A driverless cart, built 60 times a year, needs a level member on its eight posts of 25 mm square tube with a 2 mm wall, whose tops are 291 mm above the floor at (19.5, ±95) and (275, 490 and 841, ±274.5), with x from the flat of the hood's front wall and y from the centre plane. From above it receives M6 screws of the control column at (22 and 104, ±36), pulling up to 650 N each; of the load module at (227, 419, 651 and 843, ±254), which presses 600 N on each side over x = 142 to 852; and of the hood's top at (13, ±190), (30, ±262), (107, ±274.5) and (275 to 841 every 141.5, ±274.5). It takes 20 × 5 mm tabs at (4.5 and 875.5, ±60) and (790, ±285.5), passes cables through 58 mm at (62, 0) and the load module's cable, with its 18 mm grommet, at (151, -42), leaves screws at (38 to 242, ±155 to ±207) reachable, and fits inside 876 × 576 mm with corners of 33 mm radius.

One plate can tie all the posts and take every screw, so I cut it by laser from S235 and weld it to them. At 6 mm thick, an M6 thread gets one diameter of engagement, and no nuts are needed. The 28 threads are tapped after welding, so that heat and spatter do not spoil them. A tap follows its hole, so the hood's top, which has the same 28 holes, is first laid on as a gauge.

The plate is 875 × 575 mm, just inside the hood. A 556 × 480 mm opening removes the middle, where nothing bears, and leaves side strips 47.5 mm wide. The longest span between posts is 351 mm. With 0.85 N/mm on it, the moment is 0.85 × 351² / 8 = 13,100 N mm. Across a screw hole the section modulus is 249 mm³, so the stress is 53 MPa. The column's pull in front needs a test.

Two openings of 234 × 128 mm in front let a screwdriver down to the screws below. One of 115 × 130 mm between them passes the load module's cable. The tab slots have 0.2 mm of play, so the tabs place the plate before welding.

The part in CadQuery (millimetres):

```python
"""Deck frame."""

import cadquery as cq


def both(*points):
    """The points and their mirror images about the centre plane."""
    return [(p[0], s * p[1]) for p in points for s in (-1, 1)]


SKIN = 2
BODY_L, BODY_HALF, CORNER_R = 880, 290, 35
FRAME_Z = 297
SIDE_SCREW = (790, 245)
TOP_SCREWS = both((13, 190), (30, 262), (107, 274.5), *((275 + 141.5 * k, 274.5) for k in range(5)))
PLATE_T = 5
DECK_FRAME_T = 6
FRAME_INSET = SKIN + 0.5
POST_TOP = FRAME_Z - DECK_FRAME_T
POST_X = (275, 490, 841)
TAIL_X = BODY_L - SKIN
TAB_L = 20
TAB_PLAY = 0.2
DECK_TAB_Y = 60
CABLE_WAY = (62, 0)
ENTRY_ROOM = 58
AXLE_X = 140
SOCKET_BOLTS = both((22, 36), (104, 36))
MODULE_RAIL_Y = 254
BOX_X = 535
BOX_SCREW_XS = (-308, -116, 116, 308)
CROSS_XS = [BOX_X + x for x in BOX_SCREW_XS]
MODULE_SCREWS = both(*((x, MODULE_RAIL_Y) for x in CROSS_XS))


def rectangle(length, width, r, points):
    """Plates as thick as the frame, with rounded corners, centred on the points."""
    return (
        cq.Workplane("XY", origin=(0, 0, POST_TOP))
        .pushPoints(points)
        .box(length, width, DECK_FRAME_T, centered=(True, True, False))
        .edges("|Z")
        .fillet(r)
    )


x0, x1 = POST_X[0] + 18, POST_X[2] + 8
part = (
    rectangle(BODY_L - 2 * FRAME_INSET, 2 * (BODY_HALF - FRAME_INSET), CORNER_R - FRAME_INSET, [(BODY_L / 2, 0)])
    .cut(rectangle(x1 - x0, 480, 8, [((x0 + x1) / 2, 0)]))
    .cut(rectangle(115, 130, 15, [(195, 0)]))
    # a driver reaches the screws of drive units and control plate through these
    .cut(rectangle(234, 128, 8, both((AXLE_X, 176))))
)

# slots for tabs
part = (
    part.pushPoints(both((SIDE_SCREW[0], BODY_HALF - SKIN - PLATE_T / 2)))
    .rect(TAB_L + TAB_PLAY, PLATE_T + TAB_PLAY)
    .cutThruAll()
    .pushPoints(both((SKIN + PLATE_T / 2, DECK_TAB_Y), (TAIL_X - PLATE_T / 2, DECK_TAB_Y)))
    .rect(PLATE_T + TAB_PLAY, TAB_L + TAB_PLAY)
    .cutThruAll()
)

# cable way and screw holes
part = (
    part.pushPoints([CABLE_WAY])
    .circle(ENTRY_ROOM / 2)
    .cutThruAll()
    .pushPoints(SOCKET_BOLTS + TOP_SCREWS + MODULE_SCREWS)
    .circle(6 / 2)
    .cutThruAll()
)

result = part
```
